One of two people lifts our vehicle by its bow, often with a wet glove and over a gunwale. Design that handle. It takes 480 N at the middle of the grip, straight up or straight sideways, without bending. Forty a year; sea water.

It stands on top of an aluminium pressure hull of 190.5 mm diameter. From 99 mm aft to 57 mm forward of the handle's centre the wall is 9.5 mm thick; elsewhere it is too thin to carry a fixing. Nothing may pierce the wall, and at least 2 mm of metal must stay under any hole, because the sea presses with 1.0 MPa.

The opening should take four fingers: 80 mm long and 25 mm high at least. Lines must not snag on it. The hull is hard anodised 6061-T6, and nothing that stands on it may make it corrode.

The hull's own alloy avoids a galvanic pair, so the handle is 6061-T6, milled in one piece, tumbled and hard anodised. There are no welds to soften. The screws are stainless steel, which does pair with aluminium, so thread lock must fill their holes in the hull and keep the sea out. Their heads stay wet on the handle's anodising: where that is scratched, the handle may pit.

Legs 96 mm apart leave an opening 86 mm long and 27 mm high. The bar is 9 mm high and 11 mm wide, with 2 mm rounded edges and two shallow grooves. At 480 N upward it sees at most 480 x 96 / 4 / 136 = 85 MPa.

The side pull decides the feet. Each leg stands on a saddle 44 mm wide, hollowed to the hull, with an M4 screw 16 mm to each side. Tipping about the far edge puts 240 x 34 / 38 = 215 N on one screw. The leg's root bends at about 30 MPa at most, and a 2.3 mm fillet eases the corner.

The saddles are 7.2 mm thick under the heads, so M4 x 12 screws reach only 4.8 mm into the hull. Flat-bottomed holes for them leave 2.3 mm of wall.

Legs that rose square from the hull to 36 mm would stop a line that slides along it. So each leg's outer side slopes at 45 degrees from the bar's top down to the hull, as wide as the bar. A line drawn tight across the hull rides up the slope, and passes above the saddles and screw heads too. The slopes end 35.5 mm beyond the legs, 0.5 mm high, because a knife edge would chip. They take no screws, so the fore one may reach over the thinner wall.

The part in FreeCAD (millimetres):

```python
"""Bow handle. Y runs up from the hull's top."""

import math
import FreeCAD as App
import Part
from FreeCAD import Vector

HULL_R = 95.25
BLIND_GRIP = 4.8  # thread in a blind hole of the hull, whose flat bottom leaves 2.3 of the wall; thread lock fills it against the sea
BOW_HANDLE_SPAN = 96
BOW_HANDLE_H = 36
BOW_HANDLE_BAR = 9
BOW_HANDLE_T = 11
BOW_HANDLE_ROUND = 2
BOW_LEG, BOW_CORNER, BOW_GROOVE, BOW_GROOVE_PITCH = 10, 5, 1, 32
BOW_FOOT_W, BOW_FOOT_SCREWS, BOW_FOOT_BLEND, BOW_ROUND_END = 44, 32, 2.3, 13  # each leg stands on a saddle with a screw on either side
BOW_TOE = 0.5  # the slopes end at this height, without a knife edge


def block(x, y, z):
    return Part.makeBox(x[1] - x[0], y[1] - y[0], z[1] - z[0], Vector(x[0], y[0], z[0]))


def about(size):
    return (-size / 2, size / 2)


BOW_FOOT_SEAT = math.sqrt(HULL_R**2 - (BOW_FOOT_SCREWS / 2) ** 2)
BOW_FOOT_Y = (-3, BOW_FOOT_SEAT + 12 - BLIND_GRIP - HULL_R)


def bow_handle_plate(bottom, thickness):
    inner = (BOW_HANDLE_SPAN - BOW_LEG) / 2
    outer = (BOW_HANDLE_SPAN + BOW_LEG) / 2
    toe = outer + BOW_HANDLE_H - BOW_TOE
    under_bar = BOW_HANDLE_H - BOW_HANDLE_BAR
    # 45 degree slopes, which lift a line over the handle
    right = [
        (inner, under_bar),
        (inner, bottom),
        (outer, bottom),
        (outer, BOW_FOOT_Y[0]),
        (toe, BOW_FOOT_Y[0]),
        (toe, BOW_TOE),
        (outer, BOW_HANDLE_H),
    ]
    outline = right + [(-x, y) for x, y in reversed(right)]
    points = [Vector(x, y, -thickness / 2) for x, y in outline]
    plate = Part.Face(Part.makePolygon(points + points[:1])).extrude(Vector(0, 0, thickness))
    plate = plate.cut([
        Part.makeCylinder(BOW_CORNER, thickness + 2, Vector(x, BOW_HANDLE_H - BOW_GROOVE + BOW_CORNER, -thickness / 2 - 1))
        for x in about(BOW_GROOVE_PITCH)
    ])

    def upright(shape):
        return [e for e in shape.Edges if e.BoundBox.ZLength > thickness - 0.01]

    plate = plate.makeFillet(BOW_CORNER, [e for e in upright(plate) if abs(e.CenterOfMass.y - under_bar) < 0.01])
    return plate.makeFillet(2.5, [e for e in upright(plate) if e.CenterOfMass.y > BOW_HANDLE_H - 0.01])


t, r = BOW_HANDLE_T / 2, BOW_HANDLE_ROUND

foot = block(about(BOW_LEG), BOW_FOOT_Y, about(BOW_FOOT_W))
foot = foot.makeFillet(r, [
    e for e in foot.Edges
    if abs(e.CenterOfMass.y - BOW_FOOT_Y[1]) + abs(abs(e.CenterOfMass.z) - BOW_FOOT_W / 2) < 0.01
])
foot = foot.fuse(block(about(BOW_LEG), (BOW_FOOT_Y[1], BOW_ROUND_END), about(BOW_HANDLE_T))).removeSplitter()
foot = foot.makeFillet(BOW_FOOT_BLEND, [
    e for e in foot.Edges
    if abs(e.CenterOfMass.y - BOW_FOOT_Y[1]) + abs(abs(e.CenterOfMass.z) - t) < 0.01
])

a, b, c, d = Vector(0, 0, t - r), Vector(r, 0, t - r), Vector(2 * r, 0, t), Vector(0, 0, t)
via = Vector(2 * r - r * math.cos(math.radians(45)), 0, t - r + r * math.sin(math.radians(45)))
run_out = Part.Face(Part.Wire([
    Part.LineSegment(a, b).toShape(),
    Part.Arc(b, via, c).toShape(),
    Part.LineSegment(c, d).toShape(),
    Part.LineSegment(d, a).toShape(),
])).revolve(Vector(0, 0, 0), Vector(0, 0, 1), 360)
# only the inner side, toward -X, has rounds to run out; the slope joins the outer side
foot = foot.cut([
    run_out.rotated(Vector(0, 0, 0), Vector(1, 0, 0), angle).translated(Vector(-BOW_LEG / 2 - r, BOW_ROUND_END, 0))
    for angle in (0, 180)
])
foot = foot.cut([
    Part.makeCylinder(4.5 / 2, 10, Vector(0, BOW_FOOT_Y[1], z), Vector(0, -1, 0))
    for z in about(BOW_FOOT_SCREWS)
])

part = bow_handle_plate(BOW_ROUND_END, BOW_HANDLE_T)
part = part.makeFillet(r, [
    e for e in part.Edges
    if abs(e.CenterOfMass.z) > 1 and e.CenterOfMass.y > BOW_ROUND_END + 1
])
part = part.fuse([
    foot.rotated(Vector(0, 0, 0), Vector(0, 1, 0), angle).translated(Vector(x, 0, 0))
    for x, angle in ((BOW_HANDLE_SPAN / 2, 0), (-BOW_HANDLE_SPAN / 2, 180))
]).removeSplitter()
# saddles and slopes lie on the hull
part = part.cut(Part.makeCylinder(HULL_R, 2 * BOW_HANDLE_SPAN, Vector(-BOW_HANDLE_SPAN, -HULL_R, 0), Vector(1, 0, 0)))

result = part
Part.show(result)
```
